- The inner end of a drone's removable arm. It slides into a socket on the body and joins the arm's tube to it.
- Positions are depths inward from the socket's mouth.
- Socket: 38 mm bore, 48 mm usable depth. A collar squeezes its slit mouth shut.
- A 4 mm key pin, carried by this part, runs in a slit at the bottom of the socket, at 16.5 mm.
- A locking tooth, 5 mm wide, drops in from above at 10.5 mm. Its tip stops 16.15 mm from the axis.
- An O-ring in the socket's bore, at 42 mm, seals on this part.
- Arm tube, outside the mouth: carbon, 40 mm outside, 38 mm bore.
- A round connector sits inside. Its 32.9 mm body reaches from 47.5 to 20.5 mm, its 28.9 mm tail, notched at the bottom for the key pin's inner end, on to 14.5 mm; it must not be pushed outward. Leads run on into the tube.
- Load: 95 N of lift, 563 mm outboard of the mouth.
- 1,800 a year, plugged and unplugged by hand outdoors.

At the mouth the lift makes 95 × 0.563 = 53 N m, in a part that must stay hollow for connector and leads. All its main surfaces are round, so I turn it from thick 7075-T6 tube and anodise it.

The outside is 37.9 mm, which leaves 0.1 mm in the socket, with a tapered nose to start it. A 46 mm flange, 6 mm thick, meets the mouth and sets the depth. Beyond it a 37.8 mm spigot is bonded 40 mm deep into the tube, with 0.1 mm of adhesive all round.

The tooth needs a groove 5.8 mm wide and 32 mm across. Under it I narrow the bore from 33 to 29 mm, which leaves 1.5 mm of wall and about 51 MPa. The shoulder of that narrower bore also stops the connector. The key's hole is reamed to 3.98 mm for a press fit.

The model, in CadQuery:

```python
"""Arm plug. z runs outward along the arm from the drone's centre, and y is up; the socket's mouth is at z = 270."""

import cadquery as cq

GLUE = 0.1  # bond line
SOCKET_END = 270
KEY_HOLE = 3.98
KEY_S = 253.5
COLLAR_S = 259.5
PLUG_D, PLUG_LENGTH, PLUG_BORE, PLUG_FLANGE = 37.9, 48, 33, (46, 6)
PLUG_THROAT = 29
THROAT_START = 249.5
PLUG_BOND, PLUG_BOND_BORE = 40, 35.8
GROOVE_D, LATCH_GROOVE = 32, 5.8  # diameter and width of the locking tooth's groove
TUBE_ID = 38
TUBE_START = SOCKET_END + PLUG_FLANGE[1]


PLUG_TIP, PLUG_BACK, PLUG_BOND_R = SOCKET_END - PLUG_LENGTH, TUBE_START + PLUG_BOND, TUBE_ID / 2 - GLUE
PLUG_OUTSIDE = [(PLUG_D / 2 - 0.6, PLUG_TIP), (PLUG_D / 2, PLUG_TIP + 1.5), (PLUG_D / 2, SOCKET_END), (PLUG_FLANGE[0] / 2, SOCKET_END), (PLUG_FLANGE[0] / 2, TUBE_START - 2),
                (PLUG_FLANGE[0] / 2 - 2, TUBE_START), (PLUG_BOND_R, TUBE_START), (PLUG_BOND_R, PLUG_BACK - 0.5), (PLUG_BOND_R - 0.5, PLUG_BACK)]
THROAT_END = COLLAR_S + LATCH_GROOVE / 2 + 1.5
PLUG_INSIDE = [(PLUG_BORE / 2 + 0.4, PLUG_TIP), (PLUG_BORE / 2, PLUG_TIP + 0.4), (PLUG_BORE / 2, THROAT_START), (PLUG_THROAT / 2, THROAT_START), (PLUG_THROAT / 2, THROAT_END),
               (PLUG_BORE / 2, THROAT_END + 2), (PLUG_BORE / 2, SOCKET_END), (PLUG_BOND_BORE / 2, TUBE_START + 2), (PLUG_BOND_BORE / 2, PLUG_BACK)]

groove = (
    cq.Workplane("XY", origin=(0, 0, COLLAR_S - LATCH_GROOVE / 2))
    .circle((PLUG_D + 2) / 2)
    .circle(GROOVE_D / 2)
    .extrude(LATCH_GROOVE)
)
key_hole = cq.Workplane("XZ", origin=(0, 0, KEY_S)).circle(KEY_HOLE / 2).extrude(PLUG_D)

plug = (
    cq.Workplane("XZ")
    .polyline([*PLUG_OUTSIDE, *reversed(PLUG_INSIDE)])
    .close()
    .revolve(360, (0, 0, 0), (0, 1, 0))
    .cut(groove)
    .cut(key_hole)
)

result = plug
```
